- Drives the turning and the tilting of a robot's camera head, which must hold its place with the motor's power cut.
- Datum: the motor's mounting face; distances run along its shaft.
- Motor: NEMA 17, shaft 5 mm, 24 mm long, with a flat from 9 mm on. A 5 mm thick plate lies on the mounting face.
- Wheel: bronze, 50 teeth, module 1, 10 mm wide, helix 4.1°, right-handed. Its middle is at 30 mm, its axis 32.06 mm from the worm's.
- Far end: a 625 ball bearing, 5 × 16 × 5 mm, from 50 to 55 mm. It takes the thrust both ways.
- Load: 2 N m at the wheel, 4 N m when its overload clutch slips. Up to 500 rpm.
- Greased, in a closed housing.
- 240 a year.

Holding without power means a small lead angle. One start of module 1 on a 14 mm pitch diameter gives 4.1°, which locks as long as friction stays above about 0.07.

The worm is turned in one piece from 16MnCr5. Its thread is case-hardened to 60 HRC and polished, since it slides on bronze all its life; bore and journal are ground, to run true.

The hub starts at 5.5 mm, just clear of the motor's plate. It is 11 mm thick, which leaves 3 mm of wall for an M3 set screw at 12 mm, on the shaft's flat. The bore ends at 26 mm, 2 mm beyond the shaft's tip. The thread runs from 21 to 39 mm.

When the clutch slips, the worm is pushed endwise with 4 N m / 25 mm = 160 N. An 8 mm shoulder on one side of the bearing and a clip in a groove on the other take it.

The model, in build123d:

```python
"""Worm. z = 0 is the middle of its thread, 30 mm from the motor's mounting face; z runs away from the motor."""

import math
from functools import cache
from build123d import *

UP = (Align.CENTER, Align.CENTER, Align.MIN)
CUT = Mode.SUBTRACT
MODULE = 1
WORM_D = 14
WORM_LEAD = 3.15
SLIP_FIT = 0.03
MOTOR_Z = -30
WORM_BEARING_Z = 20
WORM_SET_Z = -18
NEMA17_SHAFT = 5
WORM_BEARING = (5, 16, 5)


def turned(outline):
    """A round body from (diameter, z) corners; a third number breaks that corner by a chamfer."""
    with BuildPart() as body:
        with BuildSketch(Plane.XZ) as section:
            Polygon(*[(corner[0] / 2, corner[1]) for corner in outline], align=None)
            for d, z, size in (corner for corner in outline if len(corner) > 2):
                chamfer(section.vertices().sort_by_distance((d / 2, z))[0], size)
        revolve(axis=Axis.Z)
    return body.part


def spot(origin, normal, x=None):
    """A place whose z axis looks along the normal."""
    return Plane(origin=origin, x_dir=x, z_dir=normal).location


WORM_L, WORM_HUB_D, WORM_TIP, WORM_END, WORM_CLIP, WORM_BORE_END = 18, 11, 0.7, WORM_BEARING_Z + WORM_BEARING[2], (4, 0.75), -4


def worm_blank():
    """The hub takes the motor's shaft; a DIN 6799 clip of 4 holds the journal in its bearing."""
    top, start, journal = WORM_D + 2 * MODULE, MOTOR_Z + 5.5, WORM_BEARING[0]
    bore, root, clip = NEMA17_SHAFT + SLIP_FIT, WORM_CLIP[0], WORM_END + WORM_CLIP[1]
    return turned([(bore, start, 0.3), (WORM_HUB_D, start, 0.3), (WORM_HUB_D, -WORM_L / 2), (top, -WORM_L / 2, 1), (top, WORM_L / 2, 1), (8, WORM_L / 2, 0.8), (8, WORM_BEARING_Z), (journal, WORM_BEARING_Z),
                   (journal, WORM_END), (root, WORM_END), (root, clip), (journal, clip), (journal, WORM_END + 2.5, 0.4), (0, WORM_END + 2.5), (0, WORM_BORE_END + 0.3 * bore), (bore, WORM_BORE_END)])


@cache
def make_worm():
    """One start, right-handed; at a lead angle of 4 degrees it locks itself. Its flanks are polished after hardening."""
    root, top = WORM_D / 2 - 1.25 * MODULE, WORM_D / 2 + MODULE + 0.3
    mouth = WORM_TIP / 2 + (top - root) * math.tan(math.radians(20))
    with BuildPart() as groove:
        with BuildLine() as turn:
            Helix(WORM_LEAD, WORM_LEAD, root)
        with BuildSketch(Plane.XZ):
            Polygon((root, -WORM_TIP / 2), (top, -mouth), (top, mouth), (root, WORM_TIP / 2), align=None)
        sweep(path=turn.line, is_frenet=True)
    with BuildPart() as worm:
        add(worm_blank())
        for k in range(-4, 4):
            add(groove.part.moved(Pos(0, 0, k * WORM_LEAD)), mode=CUT)
        with Locations(spot((0, 0, WORM_SET_Z), (0, 1, 0))):
            Cylinder(1.5, WORM_HUB_D, align=UP, mode=CUT)  # M3
    return worm.part


result = make_worm()
```
